We need the face plate of a robotic mower's camera head. It holds a stereo camera and a lamp, and lives in sun, rain and hose spray. 20,000 a year.

Datum: middle of the plate's lower edge, on its front face; y runs up the face.

- **Hood:** the plate is bonded between two cheeks, 92.9 mm apart at y = 0 and 91.8 mm at y = 55. A visor closes the top at y = 55.7.
- **Camera:** its body spans 76 mm and y = 32 to 50, with its front 9 mm behind the face. Two 12 mm lens barrels at x = ±30, y = 41 reach to 1.6 mm behind the face. Its two holes for 2.9 mm screws are at x = ±16, y = 41.
- **Cover glass:** 75.8 × 17.8 × 1.1 mm with 4 mm corners, centred on the lenses, flush with the face.
- **Lamp lens:** 51.9 × 14.9 mm at its flange, 0.1 mm less at its front, with 2 mm corners, centred at y = 13.5, bonded from behind by a flange 2 mm wider all round.

The plate carries little but stands in the sun for years, so it is moulded in ASA. Everything on it points forward or back, and a plain two-plate mould makes it.

The wall is 2.5 mm. The glass lies in a pocket 1.1 mm deep, which brings it flush and leaves 1.4 mm behind it to bond to. Two 13 mm holes clear the lens barrels by 0.5 mm all round.

Two 6 mm bosses run back to 9 mm behind the face, where the camera's body rests on them. Their 2.3 mm screw holes stop 1.1 mm short of the glass pocket, so no water path opens there.

The lamp's window is cut right through at 52 × 15 mm, and the lens's flange covers its edge from behind. The sides taper from 92.8 to 91.5 mm, following the cheeks with roughly 0.1 mm a side for the adhesive.

The part in CadQuery (millimetres):

```python
"""Camera bezel. The face of the camera head; z points forward, the front face is z = 0."""

import math
import cadquery as cq

SIDES = (1, -1)  # left, right
SKIN = 2.5
DRAFT = 0.0125
SMALL_BOSS = 6
SMALL_PILOT = 2.3
BEZEL = (46.4, 45.75, 55)
LAMP_WINDOW, LENS_WINDOW = (-26, 26, 6, 21), (-38, 38, 32, 50)
LENS_PITCH, MODULE_SCREW = 60, (16, 41)


def beside(point):
    """A place (x, y) on the plate and its mirror image about x = 0."""
    return [(side * point[0], point[1]) for side in SIDES]


def oblong(x0, x1, y0, y1, r):
    return (
        cq.Sketch()
        .push([((x0 + x1) / 2, (y0 + y1) / 2)])
        .rect(x1 - x0, y1 - y0)
        .reset()
        .vertices()
        .fillet(r)
    )


def taper(slope):
    """The draft angle, in degrees, of a wall that leans by slope per mm."""
    return math.degrees(math.atan(slope))


outline = (
    cq.Sketch()
    .polygon([
        (BEZEL[0], 0),
        (BEZEL[1], BEZEL[2]),
        (-BEZEL[1], BEZEL[2]),
        (-BEZEL[0], 0),
        (BEZEL[0], 0),
    ])
    .vertices()
    .fillet(1)
)

front = cq.Workplane("XY")
boss_tips = cq.Workplane("XY", origin=(0, 0, -9))

bezel = front.placeSketch(outline).extrude(-SKIN, taper=taper(0.05 / SKIN))

# Bosses of diameter SMALL_BOSS at their tip, with draft toward the root
bezel = (
    bezel.copyWorkplane(boss_tips)
    .pushPoints(beside(MODULE_SCREW))
    .circle(SMALL_BOSS / 2)
    .extrude(8, taper=-taper(DRAFT))
)

# Windows and lens holes
bezel = (
    bezel.copyWorkplane(front)
    .placeSketch(oblong(*LAMP_WINDOW, 2))
    .cutBlind(-3)
    .copyWorkplane(front)
    .placeSketch(oblong(*LENS_WINDOW, 4))
    .cutBlind(-1.1)
    .copyWorkplane(front)
    .pushPoints(beside((LENS_PITCH / 2, MODULE_SCREW[1])))
    .circle(13 / 2)
    .cutBlind(-3)
)

# Cored holes of diameter SMALL_PILOT at their mouth, with half a degree of draft
bezel = (
    bezel.copyWorkplane(boss_tips)
    .pushPoints(beside(MODULE_SCREW))
    .circle(SMALL_PILOT / 2)
    .cutBlind(9 - 2.2, taper=taper(0.009))
)

result = bezel
```
